- Seals the joint between a cast cable box and its flat connector plate, to IP54.
- Opening in the box: 254 × 116 mm, corner radius 12 mm.
- Around the opening runs an as-cast step, 11 mm wide and 4 mm deep.
- The plate is screwed down until it touches the metal outside the step. Its six M6 screws lie outside the step too.
- The step's floor is not machined, so its depth varies a little.
- 0 to 45 °C, dust and splashes. The plate comes off now and then for service.
- 400 a year.

A rough cast floor needs a seal that gives way easily, so this is soft foam and not a thin hard sheet. It is cut on a steel-rule die, which is cheap and gives a ring without joints.

The foam is 6 mm thick and the step 4 mm deep. Once the plate seats on metal, the foam is squeezed by a third. The metal contact sets that squeeze, and the screws cannot crush it further.

The ring is 10 mm wide: 254 × 116 mm inside, 274 × 136 mm outside. It follows the opening's edge and leaves 1 mm to the step's outer wall, so it drops in easily and has room to spread. All screws pass outside it, so it needs no holes.

The part in CadQuery (millimetres):

```python
"""Connector gasket."""

import cadquery as cq

FOAM = 6

BOX_MOUTH = (254, 116)
BOX_SEAL = 10


def round_mouth(size, margin=0):
    """The opening of a box, or a line that runs round it at a margin."""
    return cq.Sketch().rect(size[0] + 2 * margin, size[1] + 2 * margin).vertices().fillet(12 + margin).reset()


result = (
    cq.Workplane("XY")
    .placeSketch(round_mouth(BOX_MOUTH, BOX_SEAL))
    .extrude(FOAM)
    .cut(cq.Workplane("XY").placeSketch(round_mouth(BOX_MOUTH)).extrude(FOAM))
)
```
